Two of these stand on either side of a track's idler wheel and slide with it between two frame rails. Datum: the idler's axis, in mm; "ahead" is toward the drive.

- Width: between the wheel's seal at 55.5 and the rail at 70 from the track's middle.
- Shaft: 28 across, put in from behind. The arm holds it up and down, with up to 3.8 kN, but takes no thrust from it.
- A 30 mm square bar is welded outside, centred on the axis height, from 9 to 159 ahead. It takes the shaft's thrust.
- A 10 mm guide strip is welded outside, 97 to 107 above.
- A 20 mm cross plate joins the arms, its front face 170 ahead.
- The fork moves up to 120 forward. A roller of radius 65 then lies 195 ahead and 76 below, and a frame tie ends 180 ahead.
- Thrust: 8.7 kN an arm. Mud.
- 480 a year.

Everything welds to flat faces, so the arm is 10 mm S355 plate, laser-cut. That thickness leaves 1 mm to the rail and 3.5 mm to the wheel's seal. In compression, 8.7 kN over about 126 x 10 mm is 7 MPa. The thrust comes in along the bar, though, 20 mm outside the arm's middle and 50 mm below that section's. Bending adds 8.7 kN x 20 mm / 2100 mm³ = 83 MPa sideways and 8.7 kN x 50 mm / 26 460 mm³ = 16 MPa upright. The sum is about 106 MPa, under a third of the steel's 355 MPa yield.

The slot is 28.4 high and opens to the rear, so the idler drops in without spreading the fork. It ends 1.2 mm short of touching the shaft in front; the thrust goes to the bar.

The outline follows the welds: 6 mm of plate above the guide strip, 6 mm ahead of the cross plate and 17 mm below the bar.

The front edge, at 176, stops 4 mm short of the frame tie with the fork fully in. A square lower corner would then hit the roller. Cutting it back 35 x 35 mm leaves 4 mm there too. The cut also takes the plate from under the bar's front lower corner, which overhangs by 1 mm, so the weld below the bar ends 150 ahead, where 8 mm of plate is left. Outer corners are rounded 4 mm.

The model, in CadQuery:

```python
"""Fork arm. The idler's shaft lies at the origin, in a slot that takes its weight."""

import math
import cadquery as cq

TRACK_IN = 13
LUG_TOP = 31
RUN_Z = LUG_TOP + TRACK_IN  # where the rollers run
TUBE = 80
FRAME_Z = 240  # middle of outriggers and rails
FRAME_TOP = FRAME_Z + TUBE / 2
CORNER_R = 4
SLOT_PLAY = 0.4
ARM_T, ARM_PLAY, ARM_REAR, ARM_LAND, ARM_CHIN, ARM_CUT = 10, 1, 30, 6, 32, 35  # the cut corner clears the last roller with the fork right in and recoiled
LIP_PLAY = 1
PUSH_AHEAD = 170
ARM_FRONT = PUSH_AHEAD + ARM_LAND

IDLER_D = 280
IDLER_END = 28  # diameter of the shaft's ends, which have flats
IDLER_Z = RUN_Z + IDLER_D / 2

top = FRAME_TOP + LIP_PLAY + ARM_T + ARM_LAND - IDLER_Z
slot_w = IDLER_END + SLOT_PLAY
arm = (
    cq.Workplane("XY", origin=(0, 0, -ARM_T / 2))
    .polyline([
        (-ARM_FRONT, ARM_CUT - ARM_CHIN),
        (ARM_CUT - ARM_FRONT, -ARM_CHIN),
        (ARM_REAR, -ARM_CHIN),
        (ARM_REAR, top),
        (-ARM_FRONT, top),
    ])
    .close()
    .extrude(ARM_T)
    .pushPoints([(ARM_REAR - ARM_PLAY, 0)])
    .slot2D(2 * ARM_REAR + slot_w, slot_w)
    .cutBlind(ARM_T)
    .edges("|Z")
    .filter(lambda e: math.hypot(e.Center().x, e.Center().y) > IDLER_END)
    .fillet(CORNER_R)
)

result = arm
```
